Design the part that centres the rod end of a shock absorber's spring and keeps its foam bump stop from spreading. Distances run from the face of the spring retainer towards the damper body.

- The retainer has a 41.6 mm pilot, 4 mm long, with a 2 mm radius at its root. Its face is 58 mm across.
- The spring is 47 mm inside and 71 mm outside, and presses towards the retainer with up to 8.5 kN.
- The foam is 41.5 mm across at its base and reaches from 4 to 31 mm.
- The 40 mm damper body comes as near as 16.5 mm at full stroke, and 10.5 mm after a hard blow. It must not touch.
- For a spring change, the part must pass over a rod eye that measures 37 mm across its corners.
- Exposed to rain and salt. Yearly need: 50,000.

Spring, foam and body all want a thin round wall, so the cup is drawn from 1 mm DC01 sheet and zinc plated. The bottom is cut off, because the rod eye has to pass through.

The bore is 42 mm. That gives 0.2 mm a side on the pilot, 1 mm a side around the body, and ample room for the eye. The outside is 44 mm, 1.5 mm a side inside the spring.

A 59 mm flange lies between spring and retainer, so the spring's own force clamps the cup and no fastener is needed. The radius under the flange is 1.5 mm and ends where the spring's 47 mm inside begins. The inner radius is 2.5 mm and clears the pilot's root.

At 22 mm long, the cup surrounds the first 18 mm of foam, and the body enters it by 5.5 mm at full stroke.

The part in CadQuery (millimetres):

```python
"""Cup. Open at both ends: it passes over the rod eye, centres the spring and hoops the bump stop."""

import cadquery as cq

CUP_D, CUP_H, CUP_T, CUP_R, BRIM_D = 44, 22, 1, 1.5, 59  # the body enters it near the end of the stroke

r = CUP_D / 2

result = (
    cq.Workplane("XZ")
    .moveTo(r - CUP_T, CUP_H)
    .lineTo(r, CUP_H)
    .lineTo(r, CUP_T + CUP_R)
    .tangentArcPoint((r + CUP_R, CUP_T), relative=False)
    .lineTo(BRIM_D / 2, CUP_T)
    .lineTo(BRIM_D / 2, 0)
    .lineTo(r + CUP_R, 0)
    .tangentArcPoint((r - CUP_T, CUP_T + CUP_R), relative=False)
    .close()
    .revolve(360, (0, 0, 0), (0, 1, 0))
)
```
